- Joins two coils of one phase in series at the rear of a motor's stator.
- It connects two upright wire ends, 1.0 mm thick: one at a radius of 35.6 mm from the motor's axis, the other at 45.5 mm and 96° further round. Both rise 2.2 mm above the face on which the part lies.
- More of these parts lie in the same plane, turned by multiples of 40°, and must not touch: those that lie alongside belong to other phases.
- Room: between radii of 31 and 50 mm, 3 mm high, in an insulating carrier that is later filled with resin.
- 5.3 A continuous, 17.5 A peak, at up to 130 °C.
- Joined with a soldering iron, from above.
- 30,000 a year.

Insulated jumper wires would cross and have to be sleeved and tied by hand. Flat links in one layer avoid that if their paths never cross. I draw each as a single arc that moves steadily outward from one wire to the other; turned by 40°, the next one runs beside it with about 2 mm between the strips.

The link is stamped from 1.2 mm copper and is 2 mm wide. Its 2.4 mm² carry 5.3 A at 2.2 A/mm², so it adds hardly any heat.

Each end widens to an eye of 3.8 mm with a 1.3 mm hole. The wire drops in with 0.15 mm all round, which solder fills, and stands 1 mm proud where the iron can reach it. Inside the hole, solder holds the wire on about 4 mm² of its surface. Tin plating lets it wet quickly.

CAD program (CadQuery, mm):

```python
"""Phase link."""

import math

import cadquery as cq

TEETH = 9
TOOTH_W = 10
LINER_T = 0.25
WIRE_PITCH = 1.1
FIRST_ROW = 28.6
LAYER_ENDS = (15, 0, 14, 2, 13, 5)  # the rows where the wire starts, climbs to the next layer and ends; they leave room for the needle
FIRST_LAYER = TOOTH_W / 2 + LINER_T + WIRE_PITCH / 2
LINK_W, LINK_T, LINK_HOLE, LINK_EYE = 2, 1.2, 1.3, 3.8  # each eye holds its wire on 4 mm2 of solder
PHASES = [(1, 7, 4), (8, 5, 2), (0, 6, 3)]
TOOTH_ANGLES = [360 * i / TEETH for i in range(TEETH)]


def coil_sides():
    """Where each straight of the wire lies, in the order of winding: 61 turns in five layers."""
    rows = [row for start, end in zip(LAYER_ENDS, LAYER_ENDS[1:]) for row in range(start, end, 1 if end > start else -1)] + [LAYER_ENDS[-1]]
    sides, layer = [], FIRST_LAYER
    for i, row in enumerate(rows):
        sides.append((-layer, FIRST_ROW + row * WIRE_PITCH))
        if 0 < i < len(rows) - 1 and rows[i - 1] == rows[i + 1]:
            layer += WIRE_PITCH
        sides.append((layer, FIRST_ROW + row * WIRE_PITCH))
    return sides


def coil_ends(coil):
    """Where a coil's start and finish stand."""
    sides = coil_sides()
    angle = math.radians(TOOTH_ANGLES[coil])
    c, s = math.cos(angle), math.sin(angle)
    return [cq.Vector(x * c - y * s, x * s + y * c, 0) for x, y in (sides[0], sides[-1])]


def link_line():
    """From the first coil's finish outward to the start of the third tooth back: such arcs lie side by side and never cross."""
    finish, start = coil_ends(0)[1], coil_ends(-len(PHASES))[0]
    return [finish, (finish.normalized() + start.normalized()).normalized() * ((finish.Length + start.Length) / 2), start]


def track(points, eyes):
    centre = cq.Edge.makeThreePointArc(*points).arcCenter()
    outer = [p + (p - centre).normalized() * (LINK_W / 2) for p in points]
    inner = [p - (p - centre).normalized() * (LINK_W / 2) for p in points]
    return (
        cq.Workplane("XY")
        .moveTo(outer[0].x, outer[0].y)
        .threePointArc(outer[1], outer[2])
        .lineTo(inner[2].x, inner[2].y)
        .threePointArc(inner[1], inner[0])
        .close()
        .extrude(LINK_T)
        .pushPoints(eyes)
        .circle(LINK_EYE / 2)
        .extrude(LINK_T)
    )


points = link_line()
eyes = points[::2]

result = (
    track(points, eyes)
    .faces(">Z")
    .workplane(origin=(0, 0, 0))
    .pushPoints(eyes)
    .hole(LINK_HOLE)
)
```
